If a centrifuge is loaded unevenly, its softly mounted drive sways, and a switch must end the run. Design the part that holds this switch to the floor and also limits the sway. The drive ends in a steel disc of 75 mm radius about the spindle, its rim 8 to 33 mm above the floor. The switch, 6.4 mm thick, has two M2 holes 9.5 mm apart, one above the other and centred 14 mm up; its plunger tip stands 8.9 mm ahead of them, must point at the spindle and start 0.5 mm from the rim. The disc must be stopped after 1.5 mm. The floor offers M4 threads 17 mm left of the spindle, 84.5 and 98.5 mm in front of it. A forgotten plate pushes with about 30 N. Dry, indoors; 2,000 a year.

The gap of 0.5 mm is finer than the floor and drive will stack up to, so it has to be set at assembly. The foot therefore has two slots, 8.5 x 4.5 mm, that let the bracket move 2 mm either way toward the disc.

The rest is one bend in 2 mm galvanised sheet, cut by laser. The upright stands beside the switch and lies edge-on to the disc. Its front edge is 1.5 mm from the rim when the plunger's gap is right, so one adjustment sets both the trip and the stop.

Edge-on, the upright is 30 mm deep. A 30 N push at its full 24 mm height gives 30 x 24 / 300 = 2.4 MPa, so it needs no rib. The upright's face is 3.2 mm off the spindle's line, half the switch's thickness, which aims the plunger at the centre.

CAD program (FreeCAD, mm):

```python
"""Switch bracket. Its slots set the imbalance switch's gap, and its edge takes the ballast before the plunger bottoms"""

import FreeCAD as App
import Part
from FreeCAD import Vector
import math

FOOT_H = 10
CHASSIS = 2
CLEAR = {2: 2.4, 3: 3.4, 4: 4.5, 5: 5.5, 6: 6.6}
BALLAST_R = 75
SWAY_GAP, SWAY_STOP, SWAY_Z, PLUNGER_AT = 0.5, 1.5, 26, (-2.5, 8.9)  # the imbalance switch trips at 1 mm, and its bracket stops the ballast
SWAY_SCREWS = [(-17, -84.5), (-17, -98.5)]
SWITCH_PITCH = 9.5
SWITCH_T = 6.4


def slot(x, y, length, width, height):
    """A slot along y, centred on (x, y), from z = 0 up."""
    r = width / 2
    h = length / 2 - r
    a, b = Vector(x + r, y - h, 0), Vector(x + r, y + h, 0)
    c, d = Vector(x - r, y + h, 0), Vector(x - r, y - h, 0)
    wire = Part.Wire([
        Part.LineSegment(a, b).toShape(),
        Part.Arc(b, Vector(x, y + h + r, 0), c).toShape(),
        Part.LineSegment(c, d).toShape(),
        Part.Arc(d, Vector(x, y - h - r, 0), a).toShape(),
    ])
    return Part.Face(wire).extrude(Vector(0, 0, height))


mid, x, z = CHASSIS / 2, -(SWITCH_T + CHASSIS) / 2, SWAY_Z - FOOT_H - CHASSIS
y = -(BALLAST_R + SWAY_STOP)
top = z + 10

# The bend has an inside radius of CHASSIS
r_in, r_out = CHASSIS, 2 * CHASSIS
bend_x, bend_z = x + mid - r_out, r_out
s = math.sqrt(0.5)

p1 = Vector(-25, y, 0)
p2 = Vector(bend_x, y, 0)
p3 = Vector(x + mid, y, bend_z)
p4 = Vector(x + mid, y, top)
p5 = Vector(x - mid, y, top)
p6 = Vector(x - mid, y, bend_z)
p7 = Vector(bend_x, y, CHASSIS)
p8 = Vector(-25, y, CHASSIS)
profile = Part.Wire([
    Part.LineSegment(p1, p2).toShape(),
    Part.Arc(p2, Vector(bend_x + r_out * s, y, bend_z - r_out * s), p3).toShape(),
    Part.LineSegment(p3, p4).toShape(),
    Part.LineSegment(p4, p5).toShape(),
    Part.LineSegment(p5, p6).toShape(),
    Part.Arc(p6, Vector(bend_x + r_in * s, y, bend_z - r_in * s), p7).toShape(),
    Part.LineSegment(p7, p8).toShape(),
    Part.LineSegment(p8, p1).toShape(),
])
bracket = Part.Face(profile).extrude(Vector(0, -30, 0))

cuts = [slot(sx, sy, CLEAR[4] + 4, CLEAR[4], CHASSIS) for sx, sy in SWAY_SCREWS]
for dz in (-SWITCH_PITCH / 2, SWITCH_PITCH / 2):
    hole_at = Vector(x - CHASSIS, -BALLAST_R - SWAY_GAP - PLUNGER_AT[1], z + dz)
    cuts.append(Part.makeCylinder(CLEAR[2] / 2, 2 * CHASSIS, hole_at, Vector(1, 0, 0)))

result = bracket.cut(cuts).removeSplitter()
Part.show(result)
```
